- Joins a silicone suction cup to a port in a gripper, and holds its dust filter.
- Datum: the port's face, looking down.
- Port: G1/8, 6.5 mm deep in the shallowest place.
- Sealing washer on that face: 13.5 x 9.8, 1.5 thick.
- Cup: 16 mm neck, bore 7.2 mm for the first 5.5, then 9.5 mm for 3.3 more. It is stretched on and pulled off by hand, and must hold 13.8 N.
- Filter disc: 6.58 mm across, 1 thick, on the port's side.
- Tightened to 2 Nm with a 3 mm hexagon key from below, through the open cup's place.
- Air passage of 7 mm² or more.
- 32,000 a year.

At 32,000 a year this is a bar-turned part, and 6061 aluminium keeps it light on the robot.

The stud carries a G1/8 thread that reaches 6.5 mm into the port, so it fills the shallowest one without standing out. A 14 mm flange, 1.5 thick, covers the sealing washer and gives the cup's neck a stop.

Below it stands a 7.5 mm nipple, 8 long, slightly larger than the cup's bore. Its barb of 9.5 mm steps out at 5.5, where the cup widens, and tapers toward the end so that the cup slides on.

An outside hexagon would need room round the flange. I broach the 3 mm socket straight into the nipple, 10 mm deep, over a 3.05 mm hole that runs right through, and let them serve as the air passage too, with 7.3 mm² at the narrowest. A 4.2 mm bore from the stud's end stops 2 mm short of the socket, and a 6.5 mm seat at its mouth grips the filter by 0.08 mm.

Those 2 mm stop the key. If the 4.2 mm bore met the socket, a key, at most 3.46 mm over its corners, would slip on into it, and 16.5 mm from the nipple's end it could push the filter out of its seat. The 3.05 mm hole catches even a small key, 3.3 mm over its corners, by 0.12 mm at each, and 6.5 mm before the filter. The six corners then bear on 0.38 mm², so a push of 50 N presses with about 130 MPa, and 6061-T6 yields at about 275. After broaching, the drill runs through once more to clear the chips.

The model, in CadQuery:

```python
"""Fitting."""

from math import cos, radians, tan
import cadquery as cq

g18_d = 9.728
flange_d = 14
flange_h = 1.5
stud_h = 8
nipple_d, barb_d, barb_top, nipple_h = 7.5, 9.5, 5.5, 8
filter_d, filter_t, fitting_bore, key_size, key_depth = 6.5, 1, 4.2, 3, 10
key_stop_d, key_stop_h = 3.05, 2  # narrower than a key over its corners, so that the key can't reach the filter


def fitting_outline():
    """The fitting's turned outline from its nipple up; z = 0 is the flange's underside."""
    top, thread = flange_h + stud_h, g18_d / 2
    return [
        (nipple_d / 2 - 0.3, -nipple_h),
        (barb_d / 2, -barb_top - 0.5),
        (barb_d / 2, -barb_top),
        (nipple_d / 2, -barb_top),
        (nipple_d / 2, 0),
        (flange_d / 2, 0),
        (flange_d / 2, flange_h),
        (thread - 0.65, flange_h),
        (thread - 0.65, flange_h + 1.5),
        (thread, flange_h + 1.5),
        (thread, top - 0.7),
        (thread - 0.7, top),
    ]


outline, top = fitting_outline(), flange_h + stud_h
r, floor = fitting_bore / 2, key_depth + key_stop_h - nipple_h
point = r / tan(radians(140 / 2))

bore = (
    cq.Workplane("XZ")
    .polyline([(0, top), (r, top), (r, floor), (0, floor - point)])
    .close()
    .revolve(360, (0, 0, 0), (0, 1, 0))
)
key = (
    cq.Workplane("XY", origin=(0, 0, -nipple_h))
    .polygon(6, key_size / cos(radians(30)))
    .extrude(key_depth)
)

fitting = (
    cq.Workplane("XZ")
    .polyline([(0, -nipple_h), *outline, (0, top)])
    .close()
    .revolve(360, (0, 0, 0), (0, 1, 0))
    .faces(">Z")
    .workplane(origin=(0, 0, 0))
    .hole(filter_d, filter_t)
    .cut(bore)
    .faces(">Z")
    .workplane(origin=(0, 0, 0))
    .hole(key_stop_d)  # right through, as the broach's pilot
    .cut(key)
)

result = fitting
```
